- Right-hand leg of a mower's trailing rear-wheel fork: 300 a year.
- Datum: the swivel stem's axis and the fork's top face. Forward means towards the axle.
- Axle: 19.95 mm across, 118 mm forward and 276 mm down. An M10 bolt for its keeper plate sits 100 mm forward and 230 mm down.
- Tyre: 468 mm across, 241 mm wide, centred between the legs.
- A bridge plate joins the legs. It lies 8 mm below the top face, ends 120 mm from the middle, and runs from 78 mm forward to 50 mm back. The leg is fixed to it.
- Loads on this leg: 1.5 kN upward at the axle, and half of a 500 N side force on the tyre.
- Mud, grass and stones get between leg and tyre.

The leg must reach down past the tyre and also over the bridge, so it is one 8 mm plate of S355MC, the cold-forming grade, with a single bend, 10 mm inside radius; ordinary S355 could crack at that radius. Its inner face stands 132 mm from the middle, which leaves 11.5 mm beside the tyre for mud.

The top flange reaches in to 70 mm from the middle, so it overlaps the bridge by 50 mm. It is 144 mm wide, 8 mm beyond the bridge at each end.

The upward load governs. The side force acts at the ground, 234 mm below the axle, so it also lifts this leg by 500 x 234 / 272 = 430 N, which makes 1.93 kN. That pushes up 104 mm ahead of the flange's middle, so the flange's front edge carries most: 1,930 / 144 + 6 x 1,930 x 104 / 144² = 71.5 N per mm of width. On a lever of 16 mm to the bridge's end, and 8² / 6 = 10.7 mm³ per mm, that is 107 MPa. Sideways, 250 N at the axle, 276 mm down, puts 69 N m into the top; on 144 x 8² / 6 = 1,536 mm³ that adds 45 MPa. The sum, 152 MPa, is under half the steel's yield strength of 355 MPa. Lower down the moment falls, so the leg narrows as it sweeps forward to the axle.

The axle's hole is 20.2 mm and the keeper's 11 mm. The outline is laser-cut; the holes are jig-drilled after bending, to match the other leg's.

The model, in CadQuery:

```python
"""Right fork leg."""

import cadquery as cq

CLEAR = {3: 3.4, 4: 4.5, 5: 5.5, 6: 6.6, 8: 9, 10: 11, 12: 13}
TYRE_R = 234
CASTER_X, REAR_X = 1068, 950
FORK_Y = 132
FORK = 8
FORK_Z = 510
BRIDGE_Y = 120
KEEPER = (18, 46)


def outline(corners):
    """A face through corners (x, y), each rounded by a third number if it has one."""
    points = [c[:2] for c in corners]
    sketch = cq.Sketch().polygon(points + points[:1])
    for x, y, radius in (c for c in corners if len(c) == 3):
        sketch = sketch.reset().vertices(cq.selectors.NearestToPointSelector((x, y, 0))).fillet(radius)
    return sketch.reset()


def make_left_fork_leg():
    """Its origin lies on the stem's axis, in the top face. The fork is welded of two legs and a bridge, as the brake can't close so deep a U."""
    outside, axle = FORK_Y + FORK, (REAR_X - CASTER_X, TYRE_R - FORK_Z)
    edge = -BRIDGE_Y + 50
    section = outline([
        (-outside, -320), (-outside, 0, 10 + FORK), (edge, 0),
        (edge, -FORK), (-FORK_Y, -FORK, 10), (-FORK_Y, -320),
    ])
    shape = outline([(-86, 1), (-86, -22, 20), (-174, -304, 24), (-78, -304, 24), (58, -76, 30), (58, 1)])
    fork = (
        cq.Workplane("YZ").placeSketch(section).extrude(200, both=True)
        .intersect(cq.Workplane("XZ").placeSketch(shape).extrude(FORK_Y + 2 * FORK, both=True))
    )
    for (dx, dz), size in (((0, 0), 20.2), (KEEPER, CLEAR[10])):
        fork = fork.cut(
            cq.Workplane("XZ").center(axle[0] + dx, axle[1] + dz)
            .circle(size / 2).extrude(FORK_Y + 2 * FORK, both=True)
        )
    return fork


result = make_left_fork_leg().mirror("XZ")
```
